Each leg of a clockwork walker hangs on a crank that carries it round a circle of 1.5 mm radius and keeps it from sliding off outward. The datum is the shaft's axis and the outer face of a steel cheek already on the shaft: from there the 2 mm shaft, with a flat 0.5 mm off its axis on the side away from the throw, runs out 1.7 mm, where its end is fixed. The leg is 0.5 mm thick with a 7.1 mm hole and must have 0.2 mm of side play without adjusting; its flanges leave 12.2 mm across, centred on that hole. The crank passes 12 N mm, a knock at the foot presses the leg outward with 19 N, and 200,000 are needed a year, all alike for left and right.

An offset disc, a flange and a D-shaped hole in one small piece would take several steps in steel. Die casting in zinc gives all three in one shot, with a pin coring the hole.

The disc is 7 mm in diameter, 0.1 mm under the leg's hole, and its centre lies 1.5 mm off the shaft. It is 0.7 mm high, so the 0.5 mm leg has its 0.2 mm of play as cast.

The flange is 9.6 mm across and 1 mm thick. It overlaps the hole's edge by 1.25 mm to take the 19 N, and clears the leg's flanges by 1.3 mm. Disc and flange together fill the shaft's 1.7 mm.

The hole follows the shaft's flat, so the piece goes on one way only. The flat lies on the thin side of the disc and leaves 1.5 mm of wall at its middle and 1.3 mm at its ends; a round hole would leave 1 mm. A 0.2 mm chamfer leads the disc into the leg.

The model, in CadQuery:

```python
"""Crank eccentric. Eccentric and outer cheek in one; the eccentric's height sets the leg's side play."""

import math

import cadquery as cq

RUN = 0.1  # half of it is the play of the cast hole on the shaft
LEG_ROOM = 0.7  # between the faces that guide a leg
LEAD_IN = 0.2
THROW = 1.5
CRANK_D = 2
CRANK_FLAT = 0.5
ECCENTRIC_D = 7
FLANGE_T = 1
CHEEK_D = 9.6


def crank_section(length, play=0):
    """Round with one flat, so that an eccentric goes on one way only."""
    radius = (CRANK_D + play) / 2
    flat = CRANK_FLAT + play / 2
    half_width = math.sqrt(radius**2 - flat**2)
    return (
        cq.Workplane("XY")
        .moveTo(-flat, -half_width)
        .threePointArc((radius, 0), (-flat, half_width))
        .close()
        .extrude(length)
    )


def crank_disc(thickness):
    """A disc that is keyed on the crankshaft's flat, one throw off its centre."""
    return (
        cq.Workplane("XY")
        .center(THROW, 0)
        .circle(CHEEK_D / 2)
        .extrude(thickness)
        .cut(crank_section(thickness, RUN / 2))
    )


eccentric = (
    cq.Workplane("XY")
    .center(THROW, 0)
    .circle(ECCENTRIC_D / 2)
    .extrude(LEG_ROOM)
    .faces("<Z")
    .edges()
    .chamfer(LEAD_IN)
    .cut(crank_section(LEG_ROOM, RUN / 2))
    .union(crank_disc(FLANGE_T).translate((0, 0, LEG_ROOM)))
)

result = eccentric
```
